Inside each battery pack, twelve pouch cells stand face to face in a stack 49 mm thick, 132 mm long and 77 mm high. The stack weighs 1.18 kg. Something has to carry that weight from the cells' upper and lower edges to the plastic case without denting a pouch, at up to 2.4 g, from -20 to 50 °C. There's one such piece above the stack and one below it, 32,000 a year in all.

Measure across the stack from its inner face. Over the first 15 mm lies the pack's lid, with only 1.6 mm of room above the cells. From 17 to 47 mm the case leaves between 5.0 and 5.35 mm. The stack is fitted with the pack open, and the case then slides over it, so the piece must stay put meanwhile.

Pouch edges want a broad, even push, so this is a plain block of firm foam. It is cut on a steel-rule die from adhesive-backed sheet, and the adhesive holds it while the case slides on.

It measures 120 x 30 mm. The 30 mm fill the band from 17 to 47 mm and keep clear of the shallow room under the lid. Along the stack it stops 6 mm short of each end. At 2.4 g the cells push with 1.18 x 9.81 x 2.4 = 28 N, which over 3,600 mm² is under 8 kPa.

The foam is 6 mm thick when free. The case squeezes it to between 5.0 and 5.35 mm, by 11 to 17%, so it stays in touch over the whole band. The squeeze presses on the pouches too, so the foam is a grade that takes about 25 kPa at 25%. At 17% it pushes with some 17 kPa, and with the 8 kPa of the load an edge bears 25 kPa at most. The corners have a 3 mm radius.

The model, in CadQuery:

```python
"""Cell edge pad, at its free thickness. The origin is the middle of its adhesive face, 32 mm from the stack's inner face; x runs along the stack, and z away from the cells."""

import cadquery as cq

EDGE_PAD = (120, 30, 6)


def foam_pad(length, width, thickness):
    return (
        cq.Workplane("XY")
        .box(length, width, thickness, centered=(True, True, False))
        .edges("|Z")
        .fillet(3)
    )


result = foam_pad(*EDGE_PAD)
```
